In a humanoid robot's pelvis, a horizontal deck stands out forward from an upright plate, and one rib under each side of the deck props it. Measured from the corner where the deck's underside meets the plate's front, the deck's M4 screws come down 19 and 69 mm ahead, and the plate's M5 screws come through 18 and 46 mm below. A 7 mm battery lead crosses the rib 50 mm ahead and 24 mm below, in a grommet made for an 18 mm hole in 4 mm plate. The upper body can put 100 N m of pitch on the deck, half of it on each rib; from 79 mm ahead onward a hip drum swings up to 28 mm below the deck. Sixty are needed a year, all alike, for dry indoor use.

A gusset suits this: deep at the plate, where the moment is, and shallow over the swinging drum. It is 62 mm high at the back and 14 mm at its tip, 114 mm ahead. Where the drum begins it is about 23 mm deep, inside the 28 allowed.

With 50 N m turning it about its lower corner, the upper M5 pulls about 1 kN. The bending stress at the deep end is only 50,000 × 6 / (10 × 62²) = 8 MPa, so strength does not set the thickness. The screws do: 10 mm leaves 2.5 mm of metal on each side of an M5 in the edge.

That is too thick for the grommet, so a 26 mm pocket from each face leaves a 4 mm web round the 18 mm hole. The pocket comes within 2 mm of the sloping edge, the thinnest spot. Both ribs have the hole, which keeps them one piece. 6061 milled from block is ample.

CAD program (OpenSCAD, mm):

```openscad
// Pelvis rib. The corner where the deck's underside meets the plate's front is at y = 134, z = 196; -y is ahead, +z up, +x the robot's left, and x = 0 the middle of the rib's thickness.

$fn = 96;
eps = 0.01;

PITCH = [[4, 0.7], [5, 0.8]];
NOSE = 12;
LEG_FACE = 15;
ROLL_FACE_Y = 131;
PELVIS_Y = ROLL_FACE_Y + LEG_FACE;  // the pelvis plate's back
DECK_Z = 196;
PLATE = 10;
DECK_SCREWS = [65, 115];  // y
RIB_SCREWS = [150, 178];  // z
RIB_PORT = [84, 172];  // y, z
RIB_POCKET = 13;
TRUNK_SIDE = 4;
PORT_D = 18;

back = PELVIS_Y - NOSE;

function unit(v) = v / norm(v);

// The arc of radius r that rounds corner p between its neighbours a and b.
function arc(a, p, b, r) =
    let (
        u = unit(a - p),
        v = unit(b - p),
        half = acos(u * v) / 2,
        way = unit(u + v),
        centre = p + way * r / sin(half),
        middle = atan2(-way.y, -way.x),
        turn = sign(u.y * v.x - u.x * v.y) * (90 - half),
        steps = ceil(2 * abs(turn) * $fn / 360)
    )
    [for (i = [0 : steps])
        let (t = middle + turn * (2 * i / steps - 1))
        centre + r * [cos(t), sin(t)]];

// Corners [u, v], or [u, v, radius] for a rounded one.
module rounded_polygon(corners) {
    n = len(corners);
    xy = [for (c = corners) [c[0], c[1]]];
    polygon([for (i = [0 : n - 1])
        each len(corners[i]) > 2
            ? arc(xy[(i + n - 1) % n], xy[i], xy[(i + 1) % n], corners[i][2])
            : [xy[i]]]);
}

// A hole along -z from the origin.
module drill(d, depth) {
    translate([0, 0, -depth])
        cylinder(d = d, h = depth + eps);
}

// A blind thread with its deeper core hole.
module tap(m, depth) {
    pitch = lookup(m, PITCH);
    drill(m, depth);
    drill(m - pitch, depth + 3 * pitch);
}

difference() {
    rotate([90, 0, 90])
        linear_extrude(PLATE, center = true)
            rounded_polygon([
                [back, DECK_Z],
                [20, DECK_Z],
                [20, DECK_Z - 14, 4],
                [58, DECK_Z - 24, 20],
                [back - 22, 134, 8],
                [back, 134]
            ]);

    for (y = DECK_SCREWS)
        translate([0, y, DECK_Z])
            tap(4, 12);

    for (z = RIB_SCREWS)
        translate([0, back, z])
            rotate([-90, 0, 0])
                tap(5, 10);

    translate([PLATE / 2, RIB_PORT[0], RIB_PORT[1]])
        rotate([0, 90, 0])
            drill(PORT_D, PLATE + eps);

    for (side = [-1, 1])
        translate([side * PLATE / 2, RIB_PORT[0], RIB_PORT[1]])
            rotate([0, side * 90, 0])
                drill(2 * RIB_POCKET, (PLATE - TRUNK_SIDE) / 2);
}
```
